- Hangs one end of a drone's warning-light bar from a landing strut.
- Datum: the aircraft's centreline at the height of the bar's middle, in the struts' plane. Sizes run outward to the right, up and aft.
- Bar: flat end face 148 out. Two 2.9 mm screws enter it 17 aft, 9 above and 9 below the datum's height.
- Strut: 26 across. Its axis passes 191 out at 9.5 below the datum, and leans inward 24° from vertical going up.
- A worm-drive hose clip, 8 wide, goes round the strut and this part, square to the strut. Its middle crosses this part 56 up.
- The bar weighs 0.35 kg. A hard landing makes that 10 N, in any direction.
- Rain and vibration; 3,000 a year.

The two ends of this part lie in planes 24° apart, one flat on the bar and one along the strut. A strip with a single bend does that, so it is laser-cut from 2 mm 5052-H32, which bends at 3 mm radius without trouble, and anodised.

The strip is 14 wide. Its foot covers both screws with 3.4 mm holes. From there it is cranked 17 mm forward in its own plane to come in line with the strut; cutting the crank is free, while a second bend would not be. It stays flat to 49.6 above the bar's middle, where the bend begins, so the tongue's outer face lies along the strut's inner side. The tongue ends in a round, with room for the clip.

If this bracket alone took the bar's 10 N sideways, with 56 mm up to the clip, the stress would be 560 / 9.33 = 60 MPa, under a third of the sheet's yield.

The part in build123d (millimetres):

```python
"""Right light bracket. Origin on the bar's end face, 148 out from the datum: x up, y aft, z outward."""

from collections import namedtuple
from math import atan2, cos, degrees, hypot, radians, tan
from build123d import *

CUT = Mode.SUBTRACT
AFT = (0, 1, 0)
PORT_SIDE = (1, 0, 0)
Tab = namedtuple("Tab", "root heading angle legs shape")  # a bent tongue of a sheet; legs: (offset, width)


def oblong(x0, x1, y0, y1):
    return [(x0, y0), (x1, y0), (x1, y1), (x0, y1)]


def centred(w, h, x=0, y=0):
    return oblong(x - w / 2, x + w / 2, y - h / 2, y + h / 2)


def outline(points, r=0, z=0, at=Plane.XY, inset=0):
    """A polygon with corners of radius r, drawn in by inset, at height z over a plane."""
    at = Plane(at) if isinstance(at, Location) else at
    p = [Vector(*q) for q in points]
    if sum(a.cross(b).Z for a, b in zip(p, p[1:] + p[:1])) < 0:
        p.reverse()
    corners = []
    for a, b, c in zip(p[-1:] + p[:-1], p, p[1:] + p[:1]):
        u, v = (b - a).normalized(), (c - b).normalized()
        half = atan2(u.cross(v).Z, u.dot(v)) / 2
        inward = Vector(-(u + v).Y, (u + v).X).normalized()
        b = b + inward * (inset / cos(half)) + Vector(0, 0, z)
        radius = r and (max(r - inset, 0.5) if half > 0 else -max(r + inset, 0.5))
        run, bulge = radius * tan(half), radius * (1 / cos(half) - 1)
        corners.append([at.from_local_coords(q) for q in (b - u * run, b + inward * bulge, b + v * run)])
    edges = []
    for this, following in zip(corners, corners[1:] + corners[:1]):
        if r:
            edges.append(Edge.make_three_point_arc(*this))
        edges.append(Edge.make_line(this[2], following[0]))
    return Face(Wire(edges))


LEG_Y = -15
LEG_LEAN = 24
SKID_X = 191
SKID_Z = 13.5
STRUT_D = 26
LIGHT_AFT = 10  # behind the struts' plane, clear of the camera when it looks aft and rolls
LIGHT = Plane((0, LEG_Y + LIGHT_AFT, 23), x_dir=AFT, z_dir=PORT_SIDE)  # the bar's section: x aft, y up
LIGHT_HALF = 144
LIGHT_CAP = 4
LIGHT_PORTS = [(7, -9), (7, 9)]
BRACKET_T = 2
BRACKET_R = 3
BRACKET_W = 14
BRACKET_TONGUE = 14


def bend(tab, z, t, r):
    """The sections, axis and angle of a tab's bend, and the tab's face after it."""
    root = Pos(*tab.root, z) * Rot(0, 0, tab.heading)
    centre, way = (t + r, -1) if tab.angle > 0 else (-r, 1)
    sections = [root * outline(centred(w, t, v, t / 2), at=Plane.YZ) for v, w in tab.legs]
    swung = root * Pos(0, 0, centre) * Rot(0, -tab.angle, 0) * Pos(0, 0, -centre)
    return (sections, Axis((0, 0, centre), (0, way, 0)).located(root), abs(tab.angle)), swung * tab.shape


def bent_sheet(base, tabs, z, t, r):
    with BuildPart() as sheet:
        extrude(Pos(0, 0, z) * base, t)
        for tab in tabs:
            arc, face = bend(tab, z, t, r)
            revolve(*arc)
            extrude(face, t)
    return sheet.part


def truss(paths, width, pads=(), holes=(), square=()):
    """Bars with round joints along paths, bars with square ends, round pads (x, y, d) and holes (x, y, d)."""
    with BuildSketch() as sketch:
        for path in (*paths, *square):
            for a, b in zip(path, path[1:]):
                with Locations(((a[0] + b[0]) / 2, (a[1] + b[1]) / 2)):
                    Rectangle(hypot(b[0] - a[0], b[1] - a[1]), width, rotation=degrees(atan2(b[1] - a[1], b[0] - a[0])))
        knees = {p for path in paths for p in path} | {p for path in square for p in path[1:-1]}
        for x, y, d in (*[(*p, width) for p in sorted(knees)], *pads):
            with Locations((x, y)):
                Circle(d / 2)
        for x, y, d in holes:
            with Locations((x, y)):
                Circle(d / 2, mode=CUT)
    return sketch.sketch.face()


def bracket_layout(side):
    """The light bar's hanger: x up from the bar's middle; its foot is cranked aft to the screw ports, and its tongue lies against the strut."""
    a = radians(LEG_LEAN)
    face = LIGHT_HALF + LIGHT_CAP + BRACKET_T
    knee = SKID_Z + (SKID_X - STRUT_D / 2 / cos(a) - face) / tan(a) - LIGHT.origin.Z - (BRACKET_R + BRACKET_T) * tan(a / 2)
    foot = [(up, -side * (LIGHT_AFT + aft)) for aft, up in LIGHT_PORTS]
    base = truss([foot], BRACKET_W, [], [(*p, 3.4) for p in foot], [[foot[1], (knee - BRACKET_W, 0), (knee, 0)]])
    tongue = truss([], BRACKET_W, [(BRACKET_TONGUE, 0, BRACKET_W)], [], [[(0, 0), (BRACKET_TONGUE, 0)]])
    return base, [Tab((knee, 0), 0, -LEG_LEAN, [(0, BRACKET_W)], tongue)], 0, BRACKET_T, BRACKET_R


result = bent_sheet(*bracket_layout(-1))
```
